Filtered air passes from a waste bottle to the pump housing behind it through a line that arches over the top. The user takes this line off each time the bottle is lifted out.

Heights are above the bench:

- Front end: the filter's barbed tail points up, with its tip at 404 mm.
- Rear end: the housing's barbed nozzle also points up, with its tip at 371 mm, 172 mm behind the filter's axis and 10 mm to the left of it, seen from the front.
- Both tails are 8 mm across their barbs, and about 16 mm of each is there to be covered.
- A shelf hangs at 520 mm.
- The line carries 12 L/min of air. It may be evacuated to 0.85 bar below the room and must neither collapse nor kink.
- Traces of ethanol and bleach vapour come through, and the outside is wiped.
- Production is 2,000 units a year, with one in each.

Silicone tube is soft enough to bend by hand and to pull off its barbs each time, and it tolerates the vapours. It is extruded and cut to about 277 mm, so it needs no mould.

The bore is 7 mm, which the 8 mm barbs stretch by 14%. The wall is set by vacuum. For a long tube the collapse pressure is about E / 3 × (wall / mean radius)³. With a modulus of 3 MPa and a 2.5 mm wall that gives 1 × (2.5 / 4.75)³ = 0.146 MPa, against a load of 0.085. A 1.5 mm wall would give 0.044 MPa and fold flat.

The hose rises from the filter, turns on a radius of 53 mm, and comes down to the nozzle on one of 88 mm. Both are more than four times its 12 mm outside diameter, which keeps it from kinking. The top of the arch is at 460 mm, 60 mm below the shelf. At the ends it covers 17 mm of the filter's tail and 16 mm of the nozzle.

CAD program (CadQuery, mm):

```python
"""Arch hose. z = 0 is the bench and x = y = 0 the bottle's axis, with y to the rear; the filter's axis is at AIR."""

from math import cos, radians, sin, tan
import cadquery as cq

SOCKET_Y = 189
PORT_CIRCLE = 20
AIR = (PORT_CIRCLE * cos(radians(60)), PORT_CIRCLE * sin(radians(60)))
AIR_HOSE = (12, 2.5)
ARCH_WAY = [(*AIR, 387), (*AIR, 454), (0, SOCKET_Y, 453), (0, SOCKET_Y, 355)], [53, 88]
size = AIR_HOSE
way = ARCH_WAY

(d, wall), (corners, radii) = size, way
points = [cq.Vector(*c) for c in corners]

# Straight runs joined by tangent bends
edges = []
start = points[0]
for before, corner, after, radius in zip(points, points[1:], points[2:], radii):
    back = (before - corner).normalized()
    ahead = (after - corner).normalized()
    half = back.getAngle(ahead) / 2
    setback = radius / tan(half)
    bend_start = corner + back * setback
    bend_mid = corner + (back + ahead).normalized() * (radius / sin(half) - radius)
    bend_end = corner + ahead * setback
    edges.append(cq.Edge.makeLine(start, bend_start))
    edges.append(cq.Edge.makeThreePointArc(bend_start, bend_mid, bend_end))
    start = bend_end
edges.append(cq.Edge.makeLine(start, points[-1]))
path = cq.Wire.assembleEdges(edges)

result = (
    cq.Workplane(cq.Plane(origin=corners[0], normal=(points[1] - points[0]).toTuple()))
    .circle(d / 2)
    .circle(d / 2 - wall)
    .sweep(path)
)
```
